- This is the knee of a breaker's toggle: four links meet on it, and two tension springs pull on it to snap the contacts over.
- Datum: the middle of its length.
- Links: 2 mm thick with 8.1 mm holes. On each side, one spans 1.7 to 3.7 mm from the middle and the next 3.9 to 5.9 mm. They must not spread.
- Springs: open loops of 3.6 mm wire, centred 15.9 mm either side, which must not wander along the pin. Each pulls 300 N.
- The outer links add 270 N each in the same direction; the inner links carry the sum.
- Assembly: it is pushed in from one side, through an 8.4 mm hole in a frame plate, with the links already in place. The plates stand 52 mm apart inside.
- Greased; 8,000 cycles.
- 6,000 pieces a year.

Since the pin enters through an 8.4 mm hole and four links, nothing on it can be larger than 8 mm. I make it a headless 8 mm pin, 43 mm long, with 0.5 mm chamfers to find the holes. That leaves 4.5 mm to each frame plate.

Two grooves, 7 mm in diameter and 0.8 mm wide, begin 6 mm from the middle. Retaining rings snap in there after assembly and keep the links together. Two wider grooves, 6.5 mm in diameter and 3.8 mm wide, seat the spring loops and keep them in place.

The springs pull well outside the links, so bending governs. At the ring grooves it is 300 x 9.9 / 33.7 = 88 MPa, and in the full section between the inner links about 90 MPa.

The pin is cold-formed from 16MnCr5 and its grooves are rolled. It is case-hardened against wear from links and loops, then ground to 8 mm.

The part in OpenSCAD (millimetres):

```openscad
// Knee pin.

$fn = 96;

PIN = 8;
SPRING_X = 15.9;
CLIP_X = 6;
KNEE_HALF = 21.5;
LOOP_GROOVE = 6.5;
CLIP = [9.3, 0.7, 7];
KNEE_GROOVES = [[CLIP[2], 0.8, CLIP_X + 0.4], [LOOP_GROOVE, 3.8, SPRING_X]];  // diameter, width, place: for the clips and the spring hooks
KNEE_CHAMFER = 0.5;
eps = 0.1;

module chamfered_rod(d, h, c) {
    hull() {
        cylinder(d = d, h = h - 2 * c, center = true);
        cylinder(d = d - 2 * c, h = h, center = true);
    }
}

module groove(d, w) {
    difference() {
        cylinder(d = PIN + 2 * eps, h = w, center = true);
        cylinder(d = d, h = w + 2 * eps, center = true);
    }
}

difference() {
    chamfered_rod(PIN, 2 * KNEE_HALF, KNEE_CHAMFER);
    for (g = KNEE_GROOVES, side = [1, -1])
        translate([0, 0, side * g[2]])
            groove(g[0], g[1]);
}
```
